The hollow drum of a hand-cranked wool carder is a plywood tube, 248 mm outside and 103.5 long, and it needs a wall near each end to centre it on its shaft, 800 walls a year in all. The tube's 218 mm bore is opened to 222 for 15 mm from one end and for 24 mm from the other, and a 22 mm hub enters the middle of each wall by about 10 mm. One hub also has a 56 mm flange, 3 thick, with three 3.5 x 16 screws evenly spaced on a 22 mm radius, and brings in 3.3 N·m; the drum must run true in dry and damp rooms.

A disc of solid wood would go oval as the air changes, so the wall is plywood. A thickness of 15 mm fills the shallower rebate flush and takes the 13 mm of screw that passes the flange.

The rim is 221.8 across, which leaves a glue line of 0.1 all round, and the 2 mm step in the tube stops the disc square. The centre hole is 22.1 for the 22 mm hubs. Rim and hole are routed in one set-up, because any offset between them becomes runout of the drum.

Three 2.5 mm pilots go right through on the 22 mm radius. At 3.3 N·m each screw carries 3300/(3 × 22) = 50 N. Only one end uses these holes, but drilling them in every disc lets one part serve both ends.

The model, in FreeCAD:

```python
"""Swift end."""

from math import cos, radians, sin

import FreeCAD as App
import Part
from FreeCAD import Vector

HUB_SCREW = (3.5, 16)
PILOT = {2.5: 1.8, 3: 2.1, 3.5: 2.5, 4: 2.8}
HUB_D = 22
REBATE_D = 222
GLUE_LINE = 0.1
END_T = 15
END_HOLE = HUB_D + 0.1
HUB_SCREWS = [(22 * cos(radians(a)), 22 * sin(radians(a))) for a in (60, 180, 300)]

end = Part.makeCylinder(REBATE_D / 2 - GLUE_LINE, END_T, Vector(0, 0, -END_T))
holes = [Part.makeCylinder(END_HOLE / 2, END_T, Vector(0, 0, -END_T))]
for x, y in HUB_SCREWS:
    holes.append(Part.makeCylinder(PILOT[HUB_SCREW[0]] / 2, END_T, Vector(x, y, -END_T)))
end = end.cut(holes)

result = end
Part.show(result)
```
